Fixed side rail of a poster frame, 823 mm long; 80,000 a year, outdoors. Sizes run inward from the frame's edge / up from the leg's face.

- Cover: turns 78 degrees about 3.4 / 5.8 on a 4.6 mm bore and must not lift off.
- Springs: three flat strips, 23.9 x 0.12 mm, thrust with 34 N each between this rail and the cover's groove, at 29.4 / 7.9 when closed. They must hold the cover shut and open.
- Corner keys: arms 9.2 x 2.28 mm, centred at 13.5, underside at 3.0, held by M3 x 6 screws 11 mm from each end.
- Back panel: 0.46 mm thick, edge at 20, underside at 5.28.
- Poster and 0.5 mm clear sheet: edges at 23, with 1 mm of room.
- Leg behind: 4 mm blind rivets at mid-length and 350 mm either side. The riveter's nose is 9 mm across. The leg also has 4.1 mm holes for the tips of the key screws, which stand 0.7 mm out of the rail's back.

Every neighbour meets this rail along its length, so one extruded section in 6063-T6 can serve them all. It is sawn, drilled, tapped and anodised.

A 4.2 mm bead on a 1 mm neck carries the cover. The spring pocket lies 5.5 mm from the bead's centre, at 44 degrees. The cover's groove swings from about 5 to 83 degrees, so the springs tip over at mid-travel and hold it both ways. The pocket's lips keep the strip's end captive.

A channel 9.8 mm wide takes the key arms. Its floor is 3 mm thick, one diameter of M3 thread. The rivet holes lie 13.75 mm in, where the 9 mm nose just passes between the pocket's lip and the channel's far wall.

An inner rib carries the panel at 5.28 mm. A ledge leaves a 0.8 mm slot for the panel's edge, and its end, at 22 mm, stops the clear sheet.

The model, in OpenSCAD:

```openscad
// Long base rail.

$fn = 96;

FRAME_H = 887;
RAIL = 32;
CAP_GAP = 0.6;
LONG = FRAME_H - 2 * RAIL;
LIP = RAIL - CAP_GAP - 0.4;  // the rail's inner edge, in line with the closed cover's
TIP_R = 0.3;
PIVOT = [3.4, 5.8];
BEAD_D = 4.2;
NECK = 1;
NECK_ANGLE = 44;
NECK_L = 5.5;
POCKET = PIVOT + NECK_L * [cos(NECK_ANGLE), sin(NECK_ANGLE)];  // spring seat in the base
POCKET_R = 0.9;  // its upper lip hooks 0.45 over the spring's end
POCKET_WALL = 0.85;
POCKET_MOUTH = 110;
BASE_WALL = 1.2;
FLOOR = 3;  // the channel's floor holds one diameter of thread
CHANNEL = 13.5;  // middle and width of the key channel
CHANNEL_W = 9.8;
POSTER_STOP = 22;  // 1 mm round the poster
PANEL_SLOT = 0.8;  // the painted panel slides in under the stop's ledge with 0.3 of play
SCREW_AT = 11;  // from the rail's end; the screw's tip stands out of the back
SCREW_D = 3;
FRAME_RIVETS = [-350, 0, 350];
RIVET_LINE = 13.75;  // set past the open cover with a nosepiece 9 x 35, between the pocket's lip and the channel's wall
KEY_T = 2.28;
SEAT = FLOOR + KEY_T;  // the panel lies on the keys and on the rails' inner ribs
RIVET_D = 4;
RIVET_PLAY = 0.1;
eps = 0.01;

// Corners of a polygon that covers a sector.
function sector(radius, start, end) = [
    [0, 0],
    for (k = [0:4])
        let (a = start + (end - start) * k / 4)
            radius * [cos(a), sin(a)]
];

function screw_places(length) =
    [for (side = [-1, 1]) [side * (length / 2 - SCREW_AT), CHANNEL]];

module base_outline() {
    wall = BASE_WALL;
    left = CHANNEL - CHANNEL_W / 2;
    right = CHANNEL + CHANNEL_W / 2;
    slot = SEAT + PANEL_SLOT;
    ledge = POCKET[1] - POCKET_R;

    polygon([
        [left - wall, 0], [LIP, 0], [LIP, SEAT], [LIP - wall, SEAT],
        [LIP - wall, wall], [right + wall, wall], [right + wall, slot],
        [POSTER_STOP, slot], [POSTER_STOP, slot + wall], [right, slot + wall],
        [right, FLOOR], [left, FLOOR], [left, ledge], [left - wall, ledge]
    ]);
}

module base_section() {
    // round the outer and inner corners alike
    offset(r = TIP_R) offset(r = -2 * TIP_R) offset(delta = TIP_R)
        difference() {
            union() {
                base_outline();
                translate(PIVOT) circle(d = BEAD_D);
                translate((PIVOT + POCKET) / 2)
                    rotate(NECK_ANGLE)
                        square([NECK_L, NECK], center = true);
                // the spring's end slides round in this pocket, captive behind both lips
                translate(POCKET) circle(r = POCKET_R + POCKET_WALL);
            }
            translate(POCKET) {
                circle(r = POCKET_R);
                polygon(sector(3 * POCKET_R, 0, POCKET_MOUTH));
            }
        }
}

module floor_hole(d) {
    translate([0, 0, -eps])
        cylinder(d = d, h = FLOOR + 2 * eps);
}

module base(length, rivets) {
    difference() {
        rotate([90, 0, 90])
            linear_extrude(height = length, center = true)
                base_section();
        for (p = screw_places(length))
            translate(p) floor_hole(SCREW_D);  // M3
        for (x = rivets)
            translate([x, RIVET_LINE]) floor_hole(RIVET_D + RIVET_PLAY);
    }
}

base(LONG, FRAME_RIVETS);
```
